- Holds the right end of a toy microscope's tilt axis above a deck.
- Datum: x forward from the tilt axis, y outward from the microscope's middle plane, z up from the deck.
- Tilt axis at z = 27.8 mm. The tube is 32 mm across.
- Trunnion: 5.2 mm across out to y = 19.3, then a 3.15 mm spigot to 21.1 that carries a rubber ring of 3 mm bore and 1.5 mm cord, for friction.
- A key on the trunnion, 3.2 mm wide, reaches 4.6 mm radius and ends at y = 19.2. It points down with the tube upright, and 69 degrees further forward with the tube leaning back. The tilt must end at both.
- Deck: 1.8 mm thick, with 2.9 mm holes at x = -8 and +22, y = 23.5, reached from below. It ends at y = 36.5 and x = -23.7.
- Load: 10 N at the eyepiece, 59 mm from the axis, against either end; a second bracket shares it.
- 100,000 a year.

One ABS moulding can be bearing, brake housing and tilt stop together.

- The inner face stands at y = 16.5, which clears the tube by 0.5 mm.
- A 5.5 mm blind socket carries the trunnion. It squeezes the rubber ring's 1.5 mm cord into 1.18 mm, about 22%, and a bevelled mouth leads the ring in.
- A sector cut round the socket lets the key swing 69 degrees. At its ends each bracket takes 10 x 58.6 / 2 = 293 N mm. At about 3.3 mm radius that is 90 N on some 5.6 mm², or 16 MPa. With the tube leaning back, the key pushes on a wall 2.2 mm thick with nothing behind it. Taken as a beam 5 mm long, fixed at its ends and without help from the sector's floor, that wall bends at 90 x 5 / 8 / (2.9 x 2.2² / 6) = 24 MPa. ABS yields at some 40 MPa and holds both, but this is the part's most loaded spot.
- The foot is about 48 mm long and 17 mm wide, hollow below, with two bosses for 2.6 mm tapping screws. An 8 mm screw leaves 6.2 mm in the boss.
- The upright is 7.1 mm thick. Pockets from outside leave a 1.7 mm web and a frame, which make it stiff. The frame's two struts close in on the socket and leave a wall of about 2 mm beside it, below it and round the sector, with 1.3 mm above the socket and 1.8 mm over the end of each. A solid head would be over 4 mm thick either side of the socket, and would sink.
- The hollow's rear face slopes with the outside and leaves about 1.8 mm. An upright face would leave 4.6 mm at the deck, which would sink too.

The model, in build123d:

```python
"""Right bracket.

x points forward, y to the left, z up. The tilt axis is at x = -29, z = 70.8, the deck's top at z = 43 and the microscope's middle plane at y = 0.
The left bracket is drawn first and mirrored, so this one lies at negative y: the brief's outward is -y here.
"""

from functools import cache
from math import copysign, cos, dist, radians, sin
from build123d import *

WALL = 1.8
DRAFT = 1.0
FIT_DRAFT = 0.6  # on the screw bosses
CUT = Mode.SUBTRACT
BIG_PILOT = 2.1
BIG_BOSS = 5.4
DECK = 43
SCOPE_X = -29
SCOPE_Z = 70.8
SCOPE_LEAN = 69
TRUNNION_D = 5.2
SPIGOT_Y = (19.3, 21.1)
KEY_W, KEY_R = 3.2, 4.6
BRACKET_IN, BRACKET_RIB, BRACKET_OUT, BRACKET_FOOT = 16.5, 23.6, 33.5, 51.4
BRACKET_BASE = [(-47.4, DECK - 1), (-43.5, BRACKET_FOOT, 0.8), (1, BRACKET_FOOT, 0.8), (1, DECK - 1)]
BRACKET_FRAME = [(-44.2, 49.5), (-32.2, 74.9, 2), (-26.3, 74.9, 2), (0.4, 51), (0.4, 49.5)]  # its sloping edges pass the socket at about 2 mm, its top at 1.3 mm
BRACKET_POCKETS = [[(-41.2, 51.5), (-30.8, 73.4, 0.5), (-27.5, 73.4, 0.5), (-18.6, 65.4), (-24.4, 51.5)], [(-22.4, 51.5), (-17.2, 64.2, 0.5), (-3, 51.5)]]
BRACKET_SCREWS = [(-37, 23.5), (-7, 23.5)]
AXES = {"x": Vector(1, 0, 0), "y": Vector(0, 1, 0), "z": Vector(0, 0, 1)}
ON_FLOOR = (Align.CENTER, Align.CENTER, Align.MIN)


def across(axis, at):
    """The sketch plane square to an axis: it takes (y, z), (x, z) or (x, y)."""
    return {"x": Plane.YZ.offset(at), "y": Plane.XZ.offset(-at), "z": Plane.XY.offset(at)}[axis]


def outline(corners, plane=Plane.XY):
    """A closed sketch; a corner's third number is its radius."""
    with BuildSketch(plane) as sketch:
        Polygon(*[c[:2] for c in corners], align=None)
        for u, v, radius in (c for c in corners if len(c) > 2 and c[2]):
            fillet(sketch.vertices().sort_by_distance((u, v, 0))[0], radius)
    return sketch.sketch


def rect(u0, u1, v0, v1, radius=0):
    return [(u0, v0, radius), (u1, v0, radius), (u1, v1, radius), (u0, v1, radius)]


def strip(a, b, width, past=0, radius=0):
    """The corners of a bar from a to b."""
    u, v = ((q - p) / dist(a, b) for p, q in zip(a, b))
    return [(p[0] + e * past * u - s * width / 2 * v, p[1] + e * past * v + s * width / 2 * u, radius) for p, e, s in ((a, -1, 1), (a, -1, -1), (b, 1, -1), (b, 1, 1))]


def polar(radius, angle):
    return radius * cos(radians(angle)), radius * sin(radians(angle))


def drawn(axis, start, end, corners, slope=DRAFT, edge=0):
    """An extrusion that narrows from start to end by the draft, with its far edge rounded."""
    plane, way = across(axis, start), AXES[axis] * copysign(1, end - start)
    with BuildPart() as feature:
        extrude(outline(corners, plane), abs(end - start), dir=way)
        if slope:
            draft([f for f in feature.faces() if abs(f.normal_at().dot(way)) < 0.5], Plane(plane.origin, z_dir=way), slope)
        if edge:
            fillet(feature.faces().sort_by(Axis(plane.origin, way))[-1].edges(), edge)
    return feature.part


def prism(axis, start, end, corners, mode=Mode.ADD, slope=DRAFT, edge=0):
    add(drawn(axis, start, end, corners, slope, edge), mode=mode)


def post(axis, start, end, at, d, mode=Mode.ADD, slope=DRAFT):
    """A round boss or cored hole of diameter d at its start."""
    length = abs(end - start)
    with Locations(Plane(across(axis, start).from_local_coords(at), z_dir=AXES[axis] * copysign(1, end - start))):
        if slope:
            Cone(d / 2, d / 2 - length * sin(radians(slope)), length, align=ON_FLOOR, mode=mode)
        else:
            Cylinder(d / 2, length, align=ON_FLOOR, mode=mode)


def hole(axis, start, end, at, d):
    post(axis, start, end, at, d, CUT, 0)


def screw_boss(at, end, root, depth, pilot=BIG_PILOT, d=BIG_BOSS):
    """A boss along z with its pilot hole, which opens at the end."""
    post("z", end, root, at, d, slope=-FIT_DRAFT)
    post("z", end, end + copysign(depth, root - end), at, pilot + 0.08, CUT, 0.55)


@cache
def make_left_bracket():
    pivot = (SCOPE_X, SCOPE_Z)
    with BuildPart() as bracket:
        prism("y", BRACKET_IN, BRACKET_OUT, BRACKET_BASE, edge=0.6)
        prism("y", BRACKET_IN, BRACKET_RIB, BRACKET_FRAME, edge=0.4)
        for pocket in BRACKET_POCKETS:
            prism("y", BRACKET_IN + 1.7, BRACKET_RIB + 1, pocket, CUT, -DRAFT)
        # an even wall round the trunnion's socket and round the key's sector: a solid head would sink
        post("y", BRACKET_IN + 1, SPIGOT_Y[1] + 0.2 + WALL, (SCOPE_X, SCOPE_Z - 0.4), 8.8)
        with BuildPart():
            for angle in (-90, -60, -30):
                tip = [p + q for p, q in zip(pivot, polar(KEY_R + 0.2 + WALL, angle))]
                prism("y", BRACKET_IN + 1, SPIGOT_Y[0] + 0.1 + WALL, strip(pivot, tip, KEY_W + 2 * WALL, 1))
            post("y", BRACKET_IN, BRACKET_RIB, pivot, 2 * (KEY_R + 0.2 + WALL), Mode.INTERSECT)
        prism("y", 0, 40, rect(-60, 10, 30, DECK), CUT, 0)
        with BuildPart(mode=CUT):  # the hollow's rear face slopes with the outside, to keep that wall thin at the deck
            prism("z", DECK, BRACKET_FOOT - WALL, rect(-46, -1, BRACKET_IN + 1.7, BRACKET_OUT - 1.7, 1))
            prism("y", 0, 40, [(-45.3, DECK - 1), (-41.4, BRACKET_FOOT), (1, BRACKET_FOOT), (1, DECK - 1)], Mode.INTERSECT, 0)
        for at in BRACKET_SCREWS:
            screw_boss(at, DECK, BRACKET_FOOT - 1, 7)
        # the trunnion's socket; its key swings in the sector, which ends the tilt both ways
        hole("y", BRACKET_IN, SPIGOT_Y[1] + 0.2, pivot, TRUNNION_D + 0.3)
        post("y", BRACKET_IN, BRACKET_IN + 1, pivot, TRUNNION_D + 1.2, CUT, 35)  # leads the rubber ring in
        with BuildPart(mode=CUT):
            for angle in (-90, SCOPE_LEAN / 2 - 90, SCOPE_LEAN - 90):
                tip = [p + q for p, q in zip(pivot, polar(KEY_R + 1, angle))]
                prism("y", BRACKET_IN, SPIGOT_Y[0] + 0.1, strip(pivot, tip, KEY_W), slope=0)
            post("y", BRACKET_IN, BRACKET_RIB, pivot, 2 * KEY_R + 0.4, Mode.INTERSECT, 0)
    return bracket.part


with BuildPart() as bracket:
    add(mirror(make_left_bracket(), Plane.XZ, mode=Mode.PRIVATE))

result = bracket.part
```
